This part is the base of a lift that raises tip racks inside a lab cabinet. Datum: lift screw axis, x to the right, y to the rear.

- Below: NEMA 17 motor, 22 mm boss 2 mm high, M3 holes on a 31 mm square.
- Above: two 12 mm guide shafts, M5 tapped ends, at x = ±45, y = 0. One must be adjustable sideways.
- Two rack guides, M4 screws from above at x = ±55, y = -105 and -45.
- It rests on two 30 mm flanges from x = -119 and x = 23; M4 screws from above at x = -101 and 35, y = -282.5 and 217.5.
- Side walls, inner faces at x = -117 and 121, M4 screws 5 mm above the underside at y = -302.5, -122.5, 57.5 and 237.5.
- A loose front panel stands on it, y = -344.5 to -343.
- A cable bush for a 14 mm hole at y = 100.

Load: 100 N. 150 a year.

Everything in the lift is located by this piece, so it should be one flat plate, not a folded tray. I choose 10 mm aluminium 6061, laser-cut to 238 x 625 mm, then drilled, tapped and anodised.

The thickness comes from the edges: the side walls screw into them, and a 4 mm thread at mid-height leaves 3 mm of metal above and below. The rack guides' M4 threads go right through.

The motor's boss has 0.5 mm of play all round in a 23 mm hole; four countersunk M3 screws centre it. The right-hand shaft is centred by a countersunk M5 screw from below. The left one has a plain 5.5 mm hole, so it can shift 0.25 mm each way until the slide runs freely, and is then tightened.

At the front the plate reaches 5.5 mm past the loose panel, which stands on it.

The model, in CadQuery:

```python
"""Feed plate, drawn in the whole cabinet's coordinates: the lift screw's axis is at x = 667, y = 15, and the plate's underside at z = 300."""

import cadquery as cq

SKIN = 2
FEED_X = (548, 790)
FEED_Y = (-325, 290)
FEED_Z = 300
FEED_PLATE = 10
FEED_BASE_WIDE = 172
LIFT_X = 667
LIFT_Y = 15
LIFT_SHAFTS = 45
LIFT_REACH = 75
MAGAZINE_HALF = (71, 50)
SIDES = (-1, 1)
CLEARANCE = {2: 2.4, 2.5: 2.9, 3: 3.4, 4: 4.5, 5: 5.5, 6: 6.6, 8: 9}
COARSE = {2: 0.4, 2.5: 0.45, 3: 0.5, 4: 0.7, 5: 0.8, 6: 1, 8: 1.25, 12: 1.75}

FEED_MID, FEED_FLOOR = sum(FEED_Y) / 2, FEED_Z + FEED_PLATE
LIFT_RODS = [(LIFT_X + s * LIFT_SHAFTS, LIFT_Y) for s in SIDES]
FEED_PORT = (LIFT_X, LIFT_Y + 100)
FEED_PLATE_SCREWS = [
    (FEED_X[0] + FEED_BASE_WIDE / 2 + s * (FEED_BASE_WIDE / 2 - 18), FEED_MID + y)
    for s in SIDES
    for y in (-250, 250)
]
FEED_WALL_HOLES = [(y, 0) for y in range(-270, 271, 180)]
FEED_WALL_DEPTH = 10 + 4 * COARSE[4] - SKIN
LIFT_MOTOR_SCREWS = [(LIFT_X + a * 15.5, LIFT_Y + b * 15.5) for a in SIDES for b in SIDES]  # NEMA 17
MAGAZINE_SCREWS = [
    (LIFT_X + a * (MAGAZINE_HALF[0] - 16), LIFT_Y - LIFT_REACH + b * 30)
    for a in SIDES
    for b in SIDES
]

plate = (
    cq.Workplane("XY", origin=(FEED_X[0] + SKIN, FEED_Y[0] - 10, FEED_Z))
    .box(FEED_X[1] - FEED_X[0] - 2 * SKIN, FEED_Y[1] - FEED_Y[0] + 10, FEED_PLATE, centered=False)
)

# Holes from the top
plate = (
    plate.faces(">Z").workplane(origin=(0, 0, FEED_FLOOR))
    .pushPoints([(LIFT_X, LIFT_Y)]).hole(23)
    .pushPoints([FEED_PORT]).hole(14)
    .pushPoints(FEED_PLATE_SCREWS).hole(CLEARANCE[4])
    .pushPoints(LIFT_MOTOR_SCREWS).cskHole(CLEARANCE[3], 2 * 1.12 * 3, 90)
    .pushPoints([LIFT_RODS[0]]).hole(CLEARANCE[5])
    .pushPoints(MAGAZINE_SCREWS).hole(4)
)

# Countersunk rod screw from below
plate = (
    plate.faces("<Z").workplane(origin=(*LIFT_RODS[1], FEED_Z))
    .cskHole(CLEARANCE[5], 2 * 1.12 * 5, 90)
)

# Tapped holes for the walls
for side in ("<X", ">X"):
    plate = (
        plate.faces(side).workplane(origin=(0, FEED_MID, FEED_Z + FEED_PLATE / 2))
        .pushPoints(FEED_WALL_HOLES).hole(4, FEED_WALL_DEPTH)
    )

result = plate
```
